- Where a sleeved cable loom leaves the open end of a rover's beam, it has to be held, so that no movement reaches the cables inside.
- Datum: the beam's axis at its end face, y up, in mm.
- Beam: rectangular tube, 44 × 64 inside, corners nearly sharp. A solid insert with a 30 mm bore ends 8 inside the end face.
- Loom: 20 diameter, its axis 4 below the beam's. Outside it hangs in a loop and follows a wheel that steers through 155°.
- A 4.8 mm cable tie is to hold the loom. The space outside the beam's end is free for 30 mm.
- Pull on the loom: allow 50 N.
- Indoor, sand and dust. Four a year.

The piece is a frame with a curved saddle growing out of it. Milling that would take several set-ups, and four pieces pay for no mould, so I print it in PA12 powder. Nylon is tough and kind to the loom's sleeve.

The frame is 42.8 × 62.8 mm, 1.2 mm smaller than the tube in each direction, and 8 mm thick. It is glued to the insert and ends flush with the beam.

The opening is 44 mm high and 30 wide, as wide as the bore behind it. Its outer rim has a 4 mm radius, because the moving loom would wear on a sharp edge.

The saddle reaches 12 mm out of the beam, which leaves room for the tie. Its upper side is a 20 mm cradle for the loom. Its underside follows a 29 mm circle, but the saddle is only 16 mm wide: drawn tight, the tie runs straight from its two lower edges to the loom, and bends by about 44° at each. A nylon tie takes that.

The tie lies in a groove in the saddle's underside, 5.5 mm wide and 1.5 mm deep, that starts 4 mm out of the beam. The tie sinks into the loom's sleeve, but on a smooth underside only friction would keep it on. If the tie is drawn to 70 N, it presses loom and saddle together with about 140 N; at a friction of 0.2 that holds 28 N under the loom and 28 N under the tie, 56 N against a pull of 50, and only 37 N once the nylon has relaxed by a third. The groove leaves a lip 2.5 mm thick at the saddle's end, which even the whole pull shears with only 1.2 MPa. The tie's head is wider than the groove, so it goes beside the saddle.

The moving loom bends over the cradle's outer edge, and would wear on a sharp one: it has a 3 mm radius.

The part in CadQuery (millimetres):

```python
"""Cable guide. The origin is on the beam's axis, 8 inside its end face, where the insert ends; y is up, and z runs out of the beam."""

import cadquery as cq

STEER_Y = 630
LOOM_D = 20
BEAM_W = 50
BEAM_H = 70
BEAM_WALL = 3
BEAM_L = 1380
INSERT_PLAY = 1.2
INSERT = (BEAM_W - 2 * BEAM_WALL - INSERT_PLAY, 104, BEAM_H - 2 * BEAM_WALL - INSERT_PLAY)
GUIDE_T, GUIDE_SLOT = BEAM_L / 2 - STEER_Y - INSERT[1] / 2, (44, 30)
LOOM_DOWN = 4
TIE_D = 29
SADDLE_W = 16
SADDLE_L = 12
TIE_AT = 4  # from the beam's end to the tie's groove
TIE_GROOVE = (5.5, 1.5)  # wide, deep
TIE_DOWN = LOOM_DOWN + (TIE_D - LOOM_D) / 2

slot = cq.Workplane("XY").slot2D(*GUIDE_SLOT, angle=90).extrude(GUIDE_T)
plate = (
    cq.Workplane("XY")
    .rect(INSERT[0], INSERT[2])
    .extrude(GUIDE_T)
    .edges("|Z")
    .fillet(2)
    .cut(slot)
    .faces(">Z")
    .edges(
        cq.selectors.BoxSelector(
            (-GUIDE_SLOT[1] / 2 - 1, -GUIDE_SLOT[0] / 2 - 1, GUIDE_T - 1),
            (GUIDE_SLOT[1] / 2 + 1, GUIDE_SLOT[0] / 2 + 1, GUIDE_T + 1),
        )
    )
    .fillet(4)
)

# the saddle
length = GUIDE_T + SADDLE_L
loom = cq.Workplane("XY", origin=(0, -LOOM_DOWN, 0)).circle(LOOM_D / 2).extrude(length)
saddle = (
    cq.Workplane("XY", origin=(0, -TIE_DOWN, 0))
    .circle(TIE_D / 2)
    .extrude(length)
    .intersect(
        cq.Workplane("XY", origin=(0, -LOOM_DOWN - TIE_D / 2, 0))
        .rect(SADDLE_W, TIE_D)
        .extrude(length)
    )
    .cut(loom)
    # the cradle's outer edge, where the moving loom bends
    .faces(">Z")
    .edges("%CIRCLE")
    .edges(">Y")
    .fillet(3)
)

# the tie's groove
groove = (
    cq.Workplane("XY", origin=(0, -TIE_DOWN, GUIDE_T + TIE_AT))
    .circle(TIE_D / 2 + 1)
    .circle(TIE_D / 2 - TIE_GROOVE[1])
    .extrude(TIE_GROOVE[0])
)

result = plate.union(saddle).cut(groove)
```
